We cool a steel vacuum body by water running round its outside, and I need one length of that water line. Heights are from the floor, radii from the body's axis.

The body is a cone from radius 255 at 428 to 305 at 627, then a cylinder of 305 up to 882. Your length takes over from the one below at the back, at height 542.4 and radius 294.2. It goes three turns anticlockwise, seen from above, and hands over at the back at 699.5 and radius 315.1.

The line is 20 outside. At both ends it meets a ferrule, 16.7 across and 16 long, with a 1 mm stop in its middle. Leave 0.8 from the ferrule's centre to the tube's end.

It carries 6 L/min at 4 bar and must draw heat well from the wall. The shop can't handle tube over 6 m. Yearly need: 200.

Heat has to cross from the wall into the water, so the tube is annealed copper, which bends easily and brazes to steel along its whole length. A wall of 1.5 leaves a 17 bore, 0.15 a side round the ferrule for the braze. At 4 bar the hoop stress is only 0.4 × 8.5 / 1.5 = 2.3 MPa.

The path follows the wall with 0.1 for braze, widening up the cone and then running level in radius on the cylinder. It climbs about 53 mm a turn at first and 51 later, which spreads the cooling almost evenly between the two joints.

Three turns come to about 5.8 m, inside the 6 m limit. Both ends are without straight tails, so that the next lengths carry on the same curve. Cut them square to the tube: the program draws the end faces upright, which is 1.7° off square, or 0.3 at the rim.

The part in FreeCAD (millimetres):

```python
"""Body coil B."""

import math

import FreeCAD as App
import Part
from FreeCAD import Vector

BODY_R = 255
BELT_R = 305
NECK_R = 256
SHELL_Z, LOWER_Z, BELT_Z, UPPER_Z, NECK_Z = 145, 428, 627, 882, 1163
SHELL = [(SHELL_Z, BODY_R), (LOWER_Z, BODY_R), (BELT_Z, BELT_R), (UPPER_Z, BELT_R), (NECK_Z, NECK_R)]
BRAZE_GAP = 0.1
BODY_TUBE = 20
TUBE_WALL = 1.5
BODY_COIL = [(0, 372), (0.25, 391),  # (turns, height) of the whole water line; this length is turns 3.25 to 6.25
             (0.5, 400), (1, 422), (5, 636), (10, 890), (13.5, 1065)]
COIL_JOINTS = (0, 3.25, 6.25, 9.25, 12.25, 13.5)  # lengths of 6 m at most, brazed over ferrules at the back
JOINT_GAP = 1.6


def polar(r, angle):
    return r * math.cos(math.radians(angle)), r * math.sin(math.radians(angle))


def between(table, x):
    """Reads a table of (x, value) along straight lines."""
    (x0, a), (x1, b) = next((pair for pair in zip(table, table[1:]) if x <= pair[1][0]), table[-2:])
    return a + (b - a) * (x - x0) / (x1 - x0)


def coil_point(stations, wall, d, angle):
    """Radius and height of the centre of a tube that lies on a wall of (z, radius)."""
    z, reach = between(stations, angle / 360), d / 2 + BRAZE_GAP
    return max(between(wall, z + dz) + dr for dr, dz in (polar(reach, lean) for lean in range(-15, 16))), z


def coil(stations, turns, wall, d):
    points = []
    for angle in range(round(360 * turns[0]), round(360 * turns[1]) + 1, 15):
        r, z = coil_point(stations, wall, d, angle)
        points.append(Vector(*polar(r, angle), z))
    path = Part.BSplineCurve()
    path.interpolate(points)

    parts = len(points) // 12
    first, last = JOINT_GAP / 2, path.length() - JOINT_GAP / 2
    marks = [path.parameterAtDistance(first + (last - first) * k / parts) for k in range(parts + 1)]
    edges = [path.toShape(*ends) for ends in zip(marks, marks[1:])]
    spine = Part.Wire(edges)

    start = path.value(marks[0])
    tangent = edges[0].tangentAt(marks[0])
    normal = Vector(tangent.x, tangent.y, 0)
    outer, inner = [
        spine.makePipeShell([Part.Wire(Part.makeCircle(r, start, normal))], True, True)
        for r in (d / 2, d / 2 - TUBE_WALL)
    ]
    return outer.cut(inner)


result = coil(BODY_COIL, COIL_JOINTS[1:3], SHELL, BODY_TUBE)
Part.show(result)
```
